The middle shaft of a two-stage spur drive for a truck's wheel. Datum: inner side face of the first bearing, lengths along the shaft.

- Bearings 17 × 40 × 12, at −12 to 0 and 47 to 59.
- A gear of 100 teeth, module 1.5, bore 20 mm, hub from 0 to 19, drives the shaft.
- The shaft drives an 85-tooth gear of module 2, teeth from 20 to 42, on an axle 102 mm away.
- Torque: 20 N m running, 64 N m in an emergency stop. Speed 750 rpm, in grease.
- The large gear slides along its axle past the shaft's second end, before the second bearing; that bearing is then pressed on with the first end on a 14 mm anvil.
- 300 a year.

A centre distance of 102 mm at module 2 leaves 17 teeth for the pinion. Its root is 29 mm across. On a 20 mm bore with a keyway only 1.7 mm would remain, so I cut the pinion on the shaft.

The shaft is turned from 16MnCr5, hobbed and case-hardened, and its three seats are ground in one holding. In an emergency stop the teeth carry 64 / 0.017 = 3.8 kN, about 285 MPa at the root. They run from 19 to 43, 1 mm past the mating gear at each end. Both neighbouring diameters lie below the root, so the hob runs out freely.

The driven gear is pressed on by 0.01 mm and keyed. The 6 × 14 key is the weak spot: 320 MPa on its straight flank in an emergency stop, 100 when running. The ends are flat, 15.4 mm across, for the anvil. With plain ends the seats on both sides of the pinion couldn't be ground in one holding, so each end has a centre hole, DIN 332 A 2.5 × 5.3; the 14 mm anvil still bears on the flat round it.

The part in build123d (millimetres):

```python
"""Countershaft. z counts from the middle of the truck's wheel; the brief's datum, the first bearing's inner face, is at z = 66. The slow pinion is cut on the shaft."""

from math import acos, cos, degrees, pi, radians, sin, tan
from build123d import *

KEY = {5: (5, 3, 2.3), 6: (6, 3.5, 2.8), 10: (8, 5, 3.3)}  # DIN 6885 by width: height, depth in shaft, depth in hub
BEARING_FIT = 0.01
GEAR_FIT = 0.01
SIDES = (-1, 1)
PX = (1, 0, 0)
PZ = (0, 0, 1)
SLOW = (2, 17, 85)
BACKLASH = 0.12
CASE_X = 41
CASE_FLOOR = 25
CASE_W = 72
FAST_X, FAST_W, SLOW_X, SLOW_W = 68, 16, 86, 22
COUNTER_KEY = 14
CENTRE_HOLE = [(0, 5), (2.5, 5), (2.5, 2.42), (5.3, 0)]  # DIN 332 A 2.5 x 5.3, for grinding: diameters, and depths from the shaft's end


def polar(r, angle, about=(0, 0)):
    return (about[0] + r * cos(radians(angle)), about[1] + r * sin(radians(angle)))


def outline(*corners):
    """A polygon; a third number rounds that corner."""
    with BuildSketch() as sketch:
        with BuildLine():
            Polyline(*[c[:2] for c in corners], close=True)
        make_face()
        for corner in corners:
            if len(corner) > 2 and corner[2]:
                fillet(sketch.vertices().sort_by_distance((*corner[:2], 0))[0], corner[2])
    face = sketch.face()
    return Sketch([face if face.normal_at().Z > 0 else -face])


def section(*corners):
    """Half the section of a round piece, as diameters and heights."""
    return Plane.XZ * outline(*[(c[0] / 2, *c[1:]) for c in corners])


def teeth(module, count):
    """The outline of involute teeth of 20 degrees, the first on +x."""
    r, step = module * count / 2, 360 / count
    base, root, tip = r * cos(radians(20)), r - 1.25 * module, r + module
    involute = lambda radius: degrees(tan(acos(base / radius)) - acos(base / radius))
    half = lambda radius: degrees((pi * module - BACKLASH) / (4 * r)) + involute(r) - involute(max(radius, base))
    flank = lambda side, radius: polar(radius, side * half(radius))
    with BuildLine() as tooth:
        for side in SIDES:
            ThreePointArc(flank(side, max(root, base)), flank(side, r), flank(side, tip))
            if root < base:
                Line(flank(side, root), flank(side, base))
        ThreePointArc(flank(-1, tip), (tip, 0), flank(1, tip))
        ThreePointArc(flank(1, root), polar(root, step / 2), polar(root, step - half(root)))
    return Wire([edge.rotate(Axis.Z, step * k) for k in range(count) for edge in tooth.edges()])


def shaft_keyway(d, width, length, z):
    with BuildSketch(Plane((d / 2 - KEY[width][1], 0, z), x_dir=PZ, z_dir=PX)) as slot:
        SlotOverall(length, width)
    extrude(slot.sketch, amount=width, mode=Mode.SUBTRACT)


def toothed(module, count, blank, zs):
    """A turned blank whose rim, between two heights, is cut into teeth."""
    core = module * (count - 3)
    with BuildPart() as gear:
        revolve(section(*[(min(d, core), z) for d, z in blank]), Axis.Z)
        rim = Face(teeth(module, count), [Wire.make_circle(core / 2 - 0.5)])
        extrude(Plane.XY.offset(zs[0]) * rim, amount=zs[1] - zs[0], dir=PZ)
    return gear.part


def tip_d(module, count):
    return module * (count + 2)


floor, rim, low, top, tip = CASE_X + CASE_FLOOR, CASE_X + CASE_W, SLOW_X - 1, SLOW_X + SLOW_W + 1, tip_d(SLOW[0], SLOW[1])
seat, gear = 17 + BEARING_FIT, 20 + GEAR_FIT
with BuildPart() as shaft:
    add(toothed(SLOW[0], SLOW[1], [*[(d, floor - 12 + z) for d, z in CENTRE_HOLE], (15.4, floor - 12), (seat, floor - 11.2), (seat, floor + 0.3), (19, floor + 0.3), (gear, floor + 0.8), (gear, low), (tip, low), (tip, top),
                                   (22, top), (22, rim), (seat, rim), (seat, rim + 11.2), (15.4, rim + 12), *[(d, rim + 12 - z) for d, z in reversed(CENTRE_HOLE)]], (low, top)))
    shaft_keyway(20, 6, COUNTER_KEY, FAST_X + FAST_W / 2 - 0.5)

result = shaft.part
```
